Our rover's wheel has an all-metal suspension between hub and tread: three rows of springs side by side. Design the spring for the two outer rows.

Measure from the wheel's axis and middle plane. The hub has six flats, 60° apart, at 69.5 mm radius and 16.7 mm wide. Each has two M3 threads, 37 and 53 mm from the middle plane, and a clamp strip 12 mm wide. The tread's inner radius is 141.5 mm, with a 3.1 mm hole midway between flats, 45 mm from the middle plane, for a clamping screw. A stop disc's face lies at 23.5 mm and the tread's edge at 60 mm; the spring must never rub on the disc.

The three rows together should sink about 5 mm at 200 N. The discs stop the tread at 10 mm. The wheel also passes 70 N m, and 250 N sideways on a slope. Sand gets everywhere. 24 a year.

Ten millimetres of travel in a 72 mm gap asks for a long, thin, very hard spring. I use 301 strip, hard-rolled to a yield of 1,300 MPa, 0.6 mm thick. It is cut flat by laser and formed lobe by lobe.

The band makes six lobes, each shaped like a mushroom: a crest of 60 mm radius, shoulders of 14 mm and troughs of 16 mm. The long flanks spread the bending. I estimate 830 MPa when the tread meets the discs, and 940 MPa when 70 N m comes on top of that or the wheel takes its 250 N sideways. Both are under the yield, and still to be tested. Flats of 8 mm at the crests and 13 mm at the troughs give the clamps a seat.

A width of 28 mm leaves 7.5 mm to the disc, for the sideways movement on slopes.

A weld would soften the strip, so the band stays open. Its ends meet in one trough with a stepped 0.5 mm gap. Each end has a half-width tongue that reaches past the other, so both lie under the same clamp strip, each on its own screw.

The part in CadQuery (millimetres):

```python
"""Outer spring, round the wheel's axis. z = 0 is the band's own middle plane, which lies 45 mm from the wheel's."""

import math
from itertools import product as pairs
import cadquery as cq


def sin(a): return math.sin(math.radians(a))


def cos(a): return math.cos(math.radians(a))


def polar(r, a): return r * cos(a), r * sin(a)


CLEAR = {2: 2.4, 3: 3.4, 4: 4.5, 5: 5.5, 6: 6.6, 8: 9.0}
WHEEL_D = 285
TREAD_T = 1
HUB_D = 140
SPRING_W = 28
SPRING_T = 0.6
LOBES = 6
CREST_R, CREST_ARC, SHOULDER_R, TROUGH_R, CREST_FLAT, TROUGH_FLAT = 60, 50, 14, 16, 8, 13  # each lobe is a mushroom: long flanks keep the stress low
SPRING_TONGUE, SPRING_GAP = 3.2, 0.5  # a band's ends lie side by side under one clamp strip, each on a screw of its own
STRIP_SCREWS = (-8, 8)
RIVET_HOLE = 3.1
FLAT_DEPTH = 0.5
OUTER_SEAT = HUB_D - 2 * FLAT_DEPTH


def belt_runs(circles):
    """The straights of a line that runs anticlockwise round circles (x, y, r); a negative r is a hollow bend."""
    runs = []
    for (x0, y0, r0), (x1, y1, r1) in zip(circles, circles[1:] + circles[:1]):
        way = math.atan2(y1 - y0, x1 - x0) + math.asin((r0 - r1) / math.hypot(x1 - x0, y1 - y0))
        side = cq.Vector(math.sin(way), -math.cos(way))
        runs.append((cq.Vector(x0, y0) + side * r0, cq.Vector(x1, y1) + side * r1))
    return runs


def belt(circles):
    """The solid inside that line, as wide as the band."""
    runs = belt_runs(circles)
    first = runs[0][0]
    line = cq.Workplane("XY", origin=(0, 0, -SPRING_W / 2)).moveTo(first.x, first.y)
    for (_, end), (after, _) in zip(runs, runs[1:] + runs[:1]):
        line = line.lineTo(end.x, end.y).tangentArcPoint((after.x, after.y), relative=False)
    return line.close().extrude(SPRING_W)


UP = (0, 0, 1)


def radial(r, angle):
    """A workplane that faces outward, with its x along the wheel's axis."""
    return cq.Workplane(cq.Plane((*polar(r, angle), 0), UP, (*polar(1, angle), 0)))


def troughs(first_crest):
    return [first_crest + (k + 0.5) * 360 / LOBES for k in range(LOBES)]


CREST_TOP = math.sqrt((WHEEL_D / 2 - TREAD_T) ** 2 - (CREST_FLAT / 2) ** 2)


def wave(seat, inset=0.0):
    """The bends of a spring band's outer face, lobe by lobe: shoulder, crest, crest, shoulder, trough, trough."""
    crest_x, crest_y = CREST_TOP - CREST_R, CREST_FLAT / 2
    along, across = CREST_R - SHOULDER_R, 2 * SPRING_T
    shoulder_x = crest_x + along * cos(CREST_ARC) - across * sin(CREST_ARC)
    shoulder_y = crest_y + along * sin(CREST_ARC) + across * cos(CREST_ARC)
    trough, bends = seat / 2 + SPRING_T + TROUGH_R, []
    lobe = [(0, shoulder_x, -shoulder_y, SHOULDER_R), (0, crest_x, -crest_y, CREST_R), (0, crest_x, crest_y, CREST_R), (0, shoulder_x, shoulder_y, SHOULDER_R),
            (0.5, trough, -TROUGH_FLAT / 2, -TROUGH_R), (0.5, trough, TROUGH_FLAT / 2, -TROUGH_R)]
    for k, (on, x, y, r) in pairs(range(LOBES), lobe):
        a = (k + on) * 360 / LOBES
        bends.append((x * cos(a) - y * sin(a), x * sin(a) + y * cos(a), r - inset))
    return bends


seat = OUTER_SEAT

step = SPRING_TONGUE + SPRING_GAP / 2
band = belt(wave(seat)).cut(belt(wave(seat, SPRING_T)))
for k in range(LOBES):
    band = band.cut(radial(WHEEL_D / 2, k * 360 / LOBES).circle(RIVET_HOLE / 2).extrude(-3))
for a in troughs(0):
    band = band.cut(radial(seat / 2 + 1, a).pushPoints([(z, 0) for z in STRIP_SCREWS]).circle(CLEAR[3] / 2).extrude(-3))

# the stepped gap between its ends
gap = (
    cq.Sketch()
    .rect(SPRING_GAP, 2 * step + SPRING_GAP)
    .push([(SPRING_W / 4, -step), (-SPRING_W / 4, step)])
    .rect(SPRING_W / 2, SPRING_GAP)
    .reset()
    .clean()
)
band = band.cut(radial(seat / 2, troughs(0)[0]).placeSketch(gap).extrude(2 * SPRING_T, both=True))

result = band
```
